- Sorts the eight cores of a Cat6 cable inside an RJ45 plug, and backs them while contact blades pierce them.
- Datum: x back from the plug's front, y from its middle, z up from its latch face; mm.
- Cores: 0.95 thick, at y = ±0.51, ±1.53, ±2.55 and ±3.57. From the -y side, their centres alternate between z 3.65 and 2.75. They are trimmed at x 1.05.
- Blades: 0.35 thick, from above. They meet the high cores at x 3.45 to 4.85 and the low ones at x 1.5 to 2.9, and stop 0.5 below each core's centre.
- Room, entered from the rear: to x 5.4, y -4.35 to +4.08 and z 1.70 to 4.16; behind that, y ±4.39 and z 1.65 to 4.70. The cable's jacket starts at x 14.
- It must not fit upside down.
- Load: one piercing stroke, all blades together.
- Dry, up to 50 °C, V-0. 1,000,000 a year.

The blades need open access from above and solid support below, while the cores need closed holes to sort them. I split the bar accordingly. Its rear is a full block, 8.7 x 2.9 mm. The front 4.45 mm is a tray only 1.85 mm high, where the high cores lie in open troughs and 0.5 mm slots let the blades down to the low ones. Turned over, the tray would sit high and strike the low roof.

It is injection moulded in V-0 polycarbonate round eight core pins. The holes are 1.02 mm at the front, which centres the cores within 0.07 mm, and widen to 1.14 mm at the rear, which helps threading and frees the pins.

The outermost holes would leave only about 0.2 mm of skin at the sides. I cut two opposite corners away so that those holes open sideways. The floor, about 0.43 mm under the low cores, runs on beneath the last one to back it against its blade.

CAD program (CadQuery, mm):

```python
"""Load bar."""

import math

import cadquery as cq

PLUG_W, PLUG_H = 11.68, 6.6
PINS = 8
PITCH = 1.02
DRAFT = 0.5
ROWS = (3.65, 2.75)  # odd cores lie high and even cores low, against crosstalk
BAR_X = 1.05
BAR_Z = 3.2
BAR_L = 7.0
BAR_W = 8.7
BAR_H = 2.9
HOLE_D, BAR_SLOT, CORNER = 1.02, 0.5, (1.0, 1.3)  # two corners are cut away, so the outer cores lie in open clips
TRAY_END, TRAY_Y, TRAY_H = 5.5, 3.6, 1.85
CRADLE_Y = 4.05  # the floor runs on under the last core, and backs it against the tines
BAR_LOW, BAR_END = BAR_Z - BAR_H / 2, BAR_X + BAR_L


def pin(n):
    """y of contact n (0 to 7), and the height of its core."""
    return (n - (PINS - 1) / 2) * PITCH, ROWS[n % 2]


def core_holes():
    """The load bar's holes, which narrow toward the front and centre the cores there."""
    return (
        cq.Workplane("YZ", origin=(BAR_X, 0, 0))
        .pushPoints([pin(n) for n in range(PINS)])
        .circle(HOLE_D / 2)
        .extrude(BAR_L, taper=-DRAFT)
    )


half = [(BAR_W / 2 - CORNER[0], -BAR_H / 2), (BAR_W / 2, CORNER[1] - BAR_H / 2), (BAR_W / 2, BAR_H / 2)]
bar = (
    cq.Workplane("YZ", origin=(BAR_END, 0, BAR_Z))
    .polyline(half + [(-y, -z) for y, z in half])
    .close()
    .extrude(-BAR_L, taper=DRAFT)
)
cradle = (
    cq.Workplane("YZ", origin=(BAR_END, 0, 0))
    .moveTo(CRADLE_Y / 2, (BAR_LOW + ROWS[1]) / 2)
    .rect(CRADLE_Y, ROWS[1] - BAR_LOW)
    .extrude(-BAR_L, taper=DRAFT)
)
bar = bar.union(cradle).cut(core_holes())

# The tray bares the upper cores and the last one; slots let the long contacts down to the lower cores
tray_l = TRAY_END - BAR_X
flare = tray_l * math.tan(math.radians(DRAFT))  # the tray and slots are this much wider per side at the front
front = cq.Workplane("YZ", origin=(BAR_X, 0, 0))
tray = (
    front.moveTo(0, BAR_LOW + TRAY_H - flare + PLUG_H / 2)
    .rect(2 * PLUG_W, PLUG_H)
    .extrude(tray_l, taper=DRAFT)
)
side = (
    front.moveTo(TRAY_Y - flare + PLUG_W / 2, ROWS[1] - flare + PLUG_H / 2)
    .rect(PLUG_W, PLUG_H)
    .extrude(tray_l, taper=DRAFT)
)
slots = (
    front.pushPoints([(pin(n)[0], ROWS[1] - flare + BAR_H / 2) for n in range(1, PINS, 2)])
    .rect(BAR_SLOT + 2 * flare, BAR_H)
    .extrude(tray_l, taper=DRAFT)
)

result = bar.cut(tray).cut(side).cut(slots)
```
